Hold a 28 mm loudspeaker against the back wall of a toy robot's head, so that it neither buzzes nor comes loose when the toy falls. The speaker lies face down, on its own gasket, on a flat seat inside a shallow collar of 28.3 mm bore; measured up from that seat, the back of its rim is at 1.1 mm, its basket, up to 23.4 mm across, and magnet reach 5 mm, and two posts 19.5 mm either side of the centre end at 6.5 mm, each with a pilot hole for a 2.3 mm tapping screw. Two wires leave from the speaker's back, and the yearly need is 50,000.

Only the speaker's rim may be pressed, and all the way round, or the gasket leaks and buzzes. That makes the part a ring. It is moulded in ABS, 27.8 mm outside at its foot to enter the collar, and 24.8 mm inside, which clears the 23.4 mm basket by 0.7 mm all round.

The ring is 7 mm high. Two ears at its top, 1.6 mm thick and 7 wide, reach out to the posts. Their undersides lie 5.4 mm above the foot, so with the rim at 1.1 mm they meet the posts at 6.5 mm. The posts stop the screws from crushing the rim. As drawn, the ring only just touches it, so its height must be set on first samples until the gasket is lightly squeezed.

The middle stays open for the magnet and the wires. Inside and outside both widen by 0.6° toward the ears for release from the mould. The holes are 2.5 mm, free for the screws.

The part in CadQuery (millimetres):

```python
"""Speaker clamp, about the speaker's axis; z = 0 is the ring's foot, 1.1 above the speaker's seat, and the ears are at the top."""

import math
import cadquery as cq


def lean(height, angle):
    return abs(height) * math.tan(math.radians(angle))


WALL = 1.6
RIB_DRAFT = 0.6
SCREW_HOLE = 2.5
FLOOR = 1.6
SPEAKER_D = 28  # outside diameter
CLAMP_X, CLAMP_H = 19.5, 7


def rod(d, start, end, draft=0):
    return (
        cq.Workplane("YZ")
        .polyline([(0, start), (d / 2, start), (d / 2 - lean(end - start, draft), end), (0, end)])
        .close()
        .revolve(360, (0, 0), (0, 1))
    )


r = SPEAKER_D / 2
ears = (
    cq.Workplane("XY")
    .workplane(offset=CLAMP_H)
    .slot2D(2 * CLAMP_X + 7, 7)
    .pushPoints([(CLAMP_X, 0), (-CLAMP_X, 0)])
    .circle(SCREW_HOLE / 2)
    .extrude(-FLOOR)
)
clamp = (
    rod(SPEAKER_D - 0.2, 0, CLAMP_H, draft=-RIB_DRAFT)
    .union(ears)
    .cut(rod(2 * (r - WALL), 0, CLAMP_H, draft=-RIB_DRAFT))
)

result = clamp
```
